Job: close the rear of a motor's turning bell, centre it on its shaft and pass its torque to the propeller's cone. Zero is the can's rear end; forwards is positive.

- Can: 50 mm outside, bore 45 mm up to 7.5 mm, then 46.8 mm.
- Fourteen magnets, 7.5 mm wide, start at 7.5 mm with their inner faces 21.35 mm from the axis. They need a positive stop against slipping round.
- Fixed parts inside, up to 41 mm across, start at 1 mm; the bell's bore is 42.3 mm.
- Shaft: 10.03 mm, pressed in; its head bears at -13 mm.
- Cone: front face at -10 mm, 47 mm across, with an 18 mm seat 4.7 mm deep. Three M4 screws on a 33 mm circle enter 9 mm.

Cooling water and sand from the bell must get out past the cone. Torque is 2.05 N m, thrust 115 N, in salt water. Quantity: 150 a year.

The bores and spigots must run true to each other, so this is a turned piece, in 6061-T6, anodised, with holes and fingers milled afterwards.

A 44.9 mm spigot leaves 0.05 mm for glue in the can. It reaches 10.5 mm, and its last 3.2 mm are cut into fingers between the magnets. The notches are 7.7 mm wide, 0.1 mm clear on each side, so the fingers back up the magnets' glue.

The rim is 9 mm thick. Behind it a 41 mm land stands 1 mm proud and carries the cone, which leaves a 1 mm slit outside it. Two 4 mm vents reach to 21 mm from the axis, almost to the bell's wall, where spinning sand collects; slots 2.5 mm deep lead them out to the slit.

A pilot of 17.97 mm, 3 mm long, centres the cone and stretches the shaft's bore to 13 mm. The three M4 threads go right through.

CAD program (CadQuery, mm):

```python
"""End plate. Its spigot ends in fingers, which stand between the magnets and take their torque."""

import cadquery as cq

POD_D = 50
LEAD_IN = 0.4
EDGE_BREAK = 0.3
M4 = 4
CAN_SEAT_D = 45
POLES = 14
MAGNET_W = 7.5
GLUE_GAP = 0.05
MAGNET_FROM = 7.5  # the can's shoulder, from its rear end
BELL_BORE = 42.3  # the spigot's bore too, flush with the rest of the bell: grit that gets in passes the fixed parts inside
FINGER_L, NOTCH_W = 3, MAGNET_W + 0.2
RIM_T, RIM_CHAMFER = 9, 0.6
SPIGOT_D, SPIGOT_L = CAN_SEAT_D - 2 * GLUE_GAP, MAGNET_FROM + FINGER_L  # bonded in the can
SPIGOT_NOTCH_DEPTH = FINGER_L + 0.2  # the magnets seat on the can's shoulder
LAND_D, LAND_H = 41, 1  # leaves a slit round the cone for the cooling water and its grit
CONE_SEAT_D = 18  # H7
CONE_PILOT_D, CONE_PILOT_L = CONE_SEAT_D - 0.03, 3
VENTS, VENT_R, VENT_D, VENT_ANGLE, VENT_SLOT_END, VENT_SLOT_DEPTH = 2, 19, 4, 90, 21.5, 2.5  # at the bell's wall, where sand gathers
PLATE_BORE = 10  # H7
CONE_PCD = 33
CONE_SCREWS = 3

land = -RIM_T - LAND_H
top = cq.Workplane("XY", origin=(0, 0, SPIGOT_L))

rim = (
    cq.Workplane("XY")
    .circle(POD_D / 2)
    .extrude(-RIM_T)
    .faces(">Z").edges().chamfer(EDGE_BREAK)
    .faces("<Z").edges().chamfer(RIM_CHAMFER)
)
spigot = cq.Workplane("XY").circle(SPIGOT_D / 2).extrude(SPIGOT_L).faces(">Z").edges().chamfer(LEAD_IN)

plate = (
    rim.union(spigot)
    .union(cq.Workplane("XY").circle(LAND_D / 2).extrude(land))
    .union(cq.Workplane("XY").circle(CONE_PILOT_D / 2).extrude(land - CONE_PILOT_L))
    .copyWorkplane(top)
    .cboreHole(PLATE_BORE, BELL_BORE, SPIGOT_L)
    .faces("<Z").edges().chamfer(LEAD_IN)
)

notches = top.polarArray(BELL_BORE / 2, 0, 360, POLES).rect(NOTCH_W, NOTCH_W).extrude(-SPIGOT_NOTCH_DEPTH)
vent_slots = (
    cq.Workplane("XY", origin=(0, 0, land))
    .polarArray((VENT_R + VENT_SLOT_END) / 2, VENT_ANGLE, 360, VENTS)
    .slot2D(VENT_SLOT_END - VENT_R + VENT_D, VENT_D)
    .extrude(VENT_SLOT_DEPTH)
)

result = (
    plate.cut(notches)
    .copyWorkplane(top)
    .polarArray(CONE_PCD / 2, 0, 360, CONE_SCREWS)
    .hole(M4)
    .copyWorkplane(top)
    .polarArray(VENT_R, VENT_ANGLE, 360, VENTS)
    .hole(VENT_D)
    .cut(vent_slots)
)
```
